The arm carries a pipette's tip-ejector sleeve down by 5 mm and back. We need 50,000 a year. Heights are from the grip's foot; x is measured from the pipette's axis.

- A 2 mm guide rod stands at x = 9.8 mm. Frame lugs on it, underside at 26 mm and top at 55 mm, must stop both ends of travel. A spring on the rod pushes up at 24 mm.
- Drive: a 12 mm long, 2 mm pin at x = 12.5 mm, height 72 mm, with a pinion 4.2 mm wide and 8.4 mm across. It brings 30 N down.
- Sleeve: a lug 3 mm wide, 1.5 to 3.4 mm high, reaching 12.8 mm. It is fitted by a 24° twist, ends at -11° and must come off by hand.
- A pusher slides outside, 8.5 mm in radius about x = 7.8 mm. Its guide lips, x = 7.75 to 8.85 mm, run beyond 7.2 mm each side of centre, from 46 mm up. A stop inside it, 2.8 mm wide and 51 to 54 mm high, reaches in to x = 14.9 mm. The pusher goes down 5 mm further than the arm.
- The frame's face is at x = 7.8 mm. The rod's 2.8 mm head is at 5.4 to 6 mm.

Acetal slides on steel without grease and lets the foot include a spring catch, so the arm is one moulding.

The body is half a tube of 8.3 mm radius with a 1.3 mm wall, open toward the frame. The tool can pull straight out of it; only the rod's eyes, which run lengthwise, and the pin's bore, which runs crosswise, need side cores. Above the upper web, where the pinion's opening is cut, about 22 mm² remain; 30 N gives 1.4 MPa.

Two webs carry the rod's eyes, 2.16 mm in bore and 36 mm apart against tilting. They also make the stops: the lower web's top meets the lug at 26 mm, and the upper web's underside, at 60 mm, lands on the other at 55 mm.

Cheeks 4.6 mm apart hold the pin in a 1.98 mm bore, a light press. The side edges are cut back to x = 8.95 mm as a track for the pusher's lips.

At the foot, a floor, roof and end wall take the sleeve's lug. A nose standing 0.7 mm into its path snaps behind it.

The model, in FreeCAD:

```python
"""Arm."""

import FreeCAD as App
import Part
from FreeCAD import Vector

PLAY = 0.1
DECK_X = 7.8
COUNTER_MODULE = 0.7
RING_TEETH = 20
CARRY_TEETH = 8
ROD_X = COUNTER_MODULE * (RING_TEETH + CARRY_TEETH) / 2
ROD_D = 2
ROD_HEAD = (2.8, 0.6)
EJECT = 5
AXLE_D = 2
AXLE_X = 12.5
AXLE_Z = 72
RACK_W = 4.2
ARM_X, ARM_R, ARM_EDGE, ARM_TOP, ARM_WALL, WEB_Z = 7.8, 8.3, 8.1, 75.5, 1.3, (24, 60)
LUG_REACH = 12.8
ROD_WAY = ROD_HEAD[0] / 2 + 0.15
PUSHER_Z = 39
PUSHER_EDGE = 7.75
LIP_Z = 46


def outline(*points):
    """A face through corners."""
    corners = [Vector(*p) for p in points]
    return Part.Face(Part.makePolygon(corners + corners[:1]))


def turn(*points, x=0):
    """Revolves an outline of (radius, height) about an upright axis."""
    # drawn on the -x side, so that the seam falls in the half that is cut away
    face = outline(*[(x - r, 0, z) for r, z in points])
    return face.revolve(Vector(x, 0, 0), Vector(0, 0, 1), 360)


def rise(points, z0, z1):
    """Extrudes a plan from one height to another."""
    return outline(*[(x, y, z0) for x, y in points]).extrude(Vector(0, 0, z1 - z0))


def block(x0, x1, y0, y1, z0, z1):
    return Part.makeBox(x1 - x0, abs(y1 - y0), z1 - z0, Vector(x0, min(y0, y1), z0))


def arm_body(wall=0.0):
    return turn((0, 0), (ARM_R - 0.6 - max(wall, 0.4), 0), (ARM_R - 0.6 - wall, 0.4), (ARM_R - wall, PUSHER_Z),
                (ARM_R - wall, ARM_TOP), (0, ARM_TOP), x=ARM_X)


def axle_hole(reach):
    return Part.makeCylinder(AXLE_D / 2 - 0.01, 2 * reach, Vector(AXLE_X, -reach, AXLE_Z), Vector(0, 1, 0))


arm = arm_body().cut(arm_body(ARM_WALL))

# webs, and cheeks for the axle
inside = [block(ARM_X, 17, -9, 9, z, z + 2) for z in WEB_Z]
for s in (-1, 1):
    inside.append(block(10.8, 17, s * (RACK_W / 2 + 0.2), s * 9, AXLE_Z - 2.5, ARM_TOP))

# twist joint: floor, end wall, roof, and a catch that the lug passes by springing the arm out
joint = block(9.6, 17, -9, 0.6, 0, 1.4).multiFuse([
    block(9.6, 17, -9, -4.1, 0, 3.5),
    block(8, 17, -9, 9, 3.5, 5.5),
    rise([(LUG_REACH - 0.7, 0.2), (13.1, -1.1), (17, -1.1), (17, 1.4), (13.1, 1.4)], 0, 3.5),
]).removeSplitter()
joint = joint.cut(block(0, ROD_X + ROD_WAY, -ROD_WAY, ROD_WAY, 0, 5.5))

inside = joint.multiFuse(inside).common(arm_body(ARM_WALL / 2))
arm = arm.fuse(inside)
arm = arm.cut(block(-1, ARM_EDGE, -9, 9, 0, ARM_TOP))

# eyes for the guide rod
arm = arm.multiFuse([block(DECK_X + PLAY, ROD_X, -2, 2, z, z + 2) for z in WEB_Z])

for s in (-1, 1):  # track for the pusher's lips
    arm = arm.cut(block(7, PUSHER_EDGE + 1.2, s * 6, s * 9, LIP_Z - EJECT, ARM_TOP))
arm = arm.cut(block(13, 17, -RACK_W / 2 - 0.2, RACK_W / 2 + 0.2, WEB_Z[1] + 2, ARM_TOP))
arm = arm.cut(block(13, 17, -1.6, 1.6, LIP_Z, LIP_Z + EJECT + 3))  # slot for the pusher's stop
arm = arm.removeSplitter()
arm = arm.cut(Part.makeCylinder(ROD_D / 2 + 0.08, WEB_Z[1] + 2 - WEB_Z[0], Vector(ROD_X, 0, WEB_Z[0])))
arm = arm.cut(axle_hole(9))

result = arm
Part.show(result)
```
